We need 400 upper-arm tubes a year for a long-reach robot. The tube joins the shoulder to the elbow, and the cables run inside it.

Take the tube's lower end as datum. It stands on a stop in the shoulder collar, whose socket is 119.5 mm in diameter and 49 mm deep. The upper end meets a stop in the elbow collar at 787 mm; that socket is also 119.5 mm, 32 mm deep. Both stops have a 110 mm bore. Each collar has two opposite 6 mm cross holes, centred 8 mm from the tube's end, in line with each other.

The worst case is an emergency stop: 1100 N m in bending at the lower end, or the same in twist. In normal work 16 kg hangs 1896 mm from the lower end, and this tube's bending should lower it by no more than 2 mm. The outside is exposed to dust, splashes and knocks.

Stiffness sets the section, not strength. A drawn 6061-T6 tube of 120 × 5 mm lowers the load by about 1.4 mm. Even if the full 1100 N m reached the pin holes, the net section there would see 25 MPa, a small part of what the alloy bears.

Drawn tube is not round enough for an adhesive joint, so 0.3 mm a side is turned off where the collars sit. That leaves 119.4 mm and a glue gap of 0.05 mm all round. The seats are 49 and 32 mm long, as deep as the sockets. At the shorter one, 1100 N m of twist shears the adhesive with 1100000 / (2π × 59.7² × 32) = 1.5 MPa.

Two 6 mm holes at each end take pins that back up the bond. The end edges are chamfered 0.5 mm to enter the sockets. The tube is anodised against splashes.

The part in CadQuery (millimetres):

```python
"""Upper tube."""

import cadquery as cq

UPPER_ARM = 978  # axis 2 to axis 3
LEAD_IN = 0.5
SHOULDER_NECK = 119
ELBOW_NECK = 101
SKIM = 0.3  # turned off a side of the drawn tubes where a collar is bonded
TUBE_D, TUBE_WALL = 120, 5
TUBE_PIN = 6
SHOULDER_COLLAR_TOP, SHOULDER_COLLAR_FLOOR, SHOULDER_PIN_AT = 34, -15, -7
ELBOW_COLLAR_TOP, ELBOW_COLLAR_FLOOR, ELBOW_PIN_AT = 18, -14, -6
TUBE_LONG = UPPER_ARM - SHOULDER_NECK - SHOULDER_COLLAR_FLOOR - ELBOW_NECK - ELBOW_COLLAR_FLOOR

outer, inner = TUBE_D / 2, TUBE_D / 2 - TUBE_WALL
foot = SHOULDER_COLLAR_TOP - SHOULDER_COLLAR_FLOOR
seat = TUBE_LONG - ELBOW_COLLAR_TOP + ELBOW_COLLAR_FLOOR

# With a turned seat for the collar at each end
tube = (
    cq.Workplane("XZ")
    .polyline([
        (inner, 0),
        (outer - SKIM, 0),
        (outer - SKIM, foot),
        (outer, foot + SKIM),
        (outer, seat - SKIM),
        (outer - SKIM, seat),
        (outer - SKIM, TUBE_LONG),
        (inner, TUBE_LONG),
    ])
    .close()
    .revolve(360, (0, 0, 0), (0, 1, 0))
    .faces("<Z or >Z")
    .edges()
    .chamfer(LEAD_IN)
)

pin_heights = (
    SHOULDER_PIN_AT - SHOULDER_COLLAR_FLOOR,
    TUBE_LONG - ELBOW_PIN_AT + ELBOW_COLLAR_FLOOR,
)
pin_holes = (
    cq.Workplane("YZ")
    .pushPoints([(0, z) for z in pin_heights])
    .circle(TUBE_PIN / 2)
    .extrude(TUBE_D, both=True)
)

result = tube.cut(pin_holes)
```
